Shoes, trolley wheels and door frames hit a delivery robot lowest down, at its sides. A replaceable strip is needed there on the right, 3,000 a year. Coordinates in mm are x forward, y left, z up from the floor. Two brackets offer upright faces at y -210 with M4 nuts at x -173 and 152, z 42. The body cover above has its skin near y -223 and its lower edge at z 48 from x -150 to 135, rising through z 52 at x -160 and 140 to z 60 at its ends, which the strip must hide. Neighbouring strips begin at x -189.6 and 165.6, and corner lamps begin just past both ends, where the edge may rise to z 71 at the rear and 65 at the front. The robot must clear 10 mm sills and may be 520 wide overall.

This strip is meant to be hit and replaced, so it stands outside the body cover and comes off with two screws from outside. At 229.5 mm from the centre plane it is the robot's widest point on this side and takes a scrape before the body cover does.

I mould it in black ABS with a 3 mm wall. Each screw sits in a well that reaches in to its bracket. The head lies in an 8.6 mm counterbore, where it catches nothing, and the well carries a knock into the bracket.

The lower edge is 26 mm above the floor, well clear of a 10 mm sill. The upper edge runs at z 52, 4 mm over the body cover's edge, and rises at both ends to meet the lamps. Near x -160 and 140, where the cover's edge has risen to z 52, the strip's is at about z 53 and hides it by only 1 mm. The section is slightly bulged, which stiffens a strip 354 mm long.

The part in build123d (millimetres):

```python
"""Side skirt right."""

import math
from collections import namedtuple
from functools import cache
from build123d import *

WALL = 3
DRAFT = 0.6
FULL = 4.2  # fullness of the plan's corners: 2 is an ellipse
SKIRT = [(14, -262, 262, 218), (26, -271, 270, 227), (38, -274, 273, 229), (56, -275, 273, 229.5), (110, -275, 273, 229)]
SKIRT_FOOT = 26
SKIRT_REAR_END, SKIRT_FRONT_END, SKIRT_TOP = -189, 165, 52
SKIRT_REAR_RISE = [(SKIRT_REAR_END, 71), (-180, 69), (-167, 58), (-148, SKIRT_TOP)]
SKIRT_FRONT_RISE = [(133, SKIRT_TOP), (152, 57), (SKIRT_FRONT_END, 65)]
SKIRT_SCREW_X, SKIRT_SCREW_Z = (-173, 152), 42
SIDE_BRACKET_Y = 210
Moulding = namedtuple("Moulding", "outer room keep cuts slides slide_ways", defaults=((), (), ()))
Y = Vector(0, 1, 0)
FAR = 400


def tangent(angle):
    return math.tan(math.radians(angle))


def steps(first, last, pitch):
    count = round(abs(last - first) / pitch)
    return [first + (last - first) * k / count for k in range(count + 1)]


def row_at(rows, z):
    """The row at height z, on fair curves through the given rows that never overshoot them."""
    k = max(0, min(len(rows) - 2, sum(r[0] <= z for r in rows) - 1))
    rate = lambda a, i: (rows[a + 1][i] - rows[a][i]) / (rows[a + 1][0] - rows[a][0])

    def slope(a, i):
        p, q = rate(max(a - 1, 0), i), rate(min(a, len(rows) - 2), i)
        return 2 * p * q / (p + q) if p * q > 0 else 0

    h = rows[k + 1][0] - rows[k][0]
    t = (z - rows[k][0]) / h
    return [(1 + 2 * t) * (1 - t) ** 2 * rows[k][i] + t * (1 - t) ** 2 * h * slope(k, i) + t * t * (3 - 2 * t) * rows[k + 1][i] + t * t * (t - 1) * h * slope(k + 1, i)
            for i in range(1, len(rows[0]))]


def full_circle(angle, fullness):
    c, s = math.cos(math.radians(angle)), math.sin(math.radians(angle))
    r = (abs(c) ** fullness + abs(s) ** fullness) ** (-1 / fullness)
    return r * c, r * s


def skin_point(rows, angle, z):
    """The point of a body at height z: angle 0 is its front, 90 its left side, 180 its back."""
    rear, front, half = row_at(rows, z)
    u, v = full_circle(angle, FULL)
    return Vector((rear + front) / 2 + u * (front - rear) / 2, v * half, z)


def sunk(surface, a, z, depth):
    """The point of surface(a, z) that lies depth under it."""
    normal = (surface(a + 0.2, z) - surface(a - 0.2, z)).cross(surface(a, z + 2) - surface(a, z - 2)).normalized()
    return surface(a, z) - normal * depth


def lofted(surface, angles, heights, depth=0.0, closing=lambda points: []):
    """A solid lofted through level sections of a surface, each a spline that straight lines close."""
    sections = []
    for z in heights:
        points = [sunk(surface, a, z, depth) for a in angles]
        if z in (heights[0], heights[-1]):
            points = [Vector(p.X, p.Y, z) for p in points]
        corners = [points[-1], *closing(points), points[0]]
        sections.append(Wire([Edge.make_spline(points, parameters=list(range(len(points)))), *(Edge.make_line(a, b) for a, b in zip(corners, corners[1:]))]))
    return Solid.make_loft(sections)


def body(rows, angles, heights, depth=0.0):
    return lofted(lambda a, z: skin_point(rows, a, z), steps(*angles, 6), heights, depth)


def outline(*runs):
    """A face from runs of points, joined by straight lines; a run of three or more is a spline."""
    with BuildSketch(mode=Mode.PRIVATE) as sketch:
        with BuildLine():
            for run, following in zip(runs, runs[1:] + runs[:1]):
                if len(run) > 1:
                    (Spline if len(run) > 2 else Line)(*run)
                if math.dist(run[-1], following[0]) > 1e-6:
                    Line(run[-1], following[0])
        make_face()
    return sketch.sketch.face()


def across(face, y0=-FAR, y1=FAR):
    """A side view (x, z), extruded across the robot."""
    return Solid.extrude(Plane.XZ.offset(-y0) * face, Y * (y1 - y0))


def pin(at, way, d, length, draft=0.0):
    """A round pin from at along way, d across at its start; it grows by its draft."""
    plane = Plane(Vector(at), z_dir=way)
    return Solid.make_cone(d / 2, d / 2 + length * tangent(draft), length, plane) if draft else Solid.make_cylinder(d / 2, length, plane)


def well(at, way, d=9, length=80):
    """The sunk seat of a screw from outside: the boss for the room, and the counterbore and hole that the cavity forms."""
    seat = Vector(at) + Vector(way) * WALL
    return pin(at, way, d + 4, length, DRAFT), pin(seat, way, d, length, DRAFT).fuse(pin(Vector(at) - Vector(way), way, 4.5, WALL + 2))


def moulded(shape):
    """A cover: its outer body, trimmed to its outline, hollowed by its room, less its windows."""
    with BuildPart() as cover:
        add(shape.outer)
        add(shape.keep, mode=Mode.INTERSECT)
        add(shape.room, mode=Mode.SUBTRACT)
        if shape.cuts or shape.slides:
            add([*shape.cuts, *shape.slides], mode=Mode.SUBTRACT)
    return cover.part


LEFT = (-6, 186)
SKIRT_ROWS = steps(14, 110, 8)


def side_skirt_shape():
    keep = across(outline(SKIRT_REAR_RISE, SKIRT_FRONT_RISE, [(SKIRT_FRONT_END, SKIRT_FOOT)], [(SKIRT_REAR_END, SKIRT_FOOT)]), 150)
    wells = [well((x, SIDE_BRACKET_Y, SKIRT_SCREW_Z), Y, 8.6) for x in SKIRT_SCREW_X]
    return Moulding(body(SKIRT, LEFT, SKIRT_ROWS), body(SKIRT, LEFT, SKIRT_ROWS, WALL).cut(*[w[0] for w in wells]), keep, [w[1] for w in wells])


@cache
def make_side_skirt_left():
    return moulded(side_skirt_shape())


left = make_side_skirt_left()

with BuildPart() as right:
    add(left)
    mirror(about=Plane.XZ, mode=Mode.REPLACE)

result = right.part
```
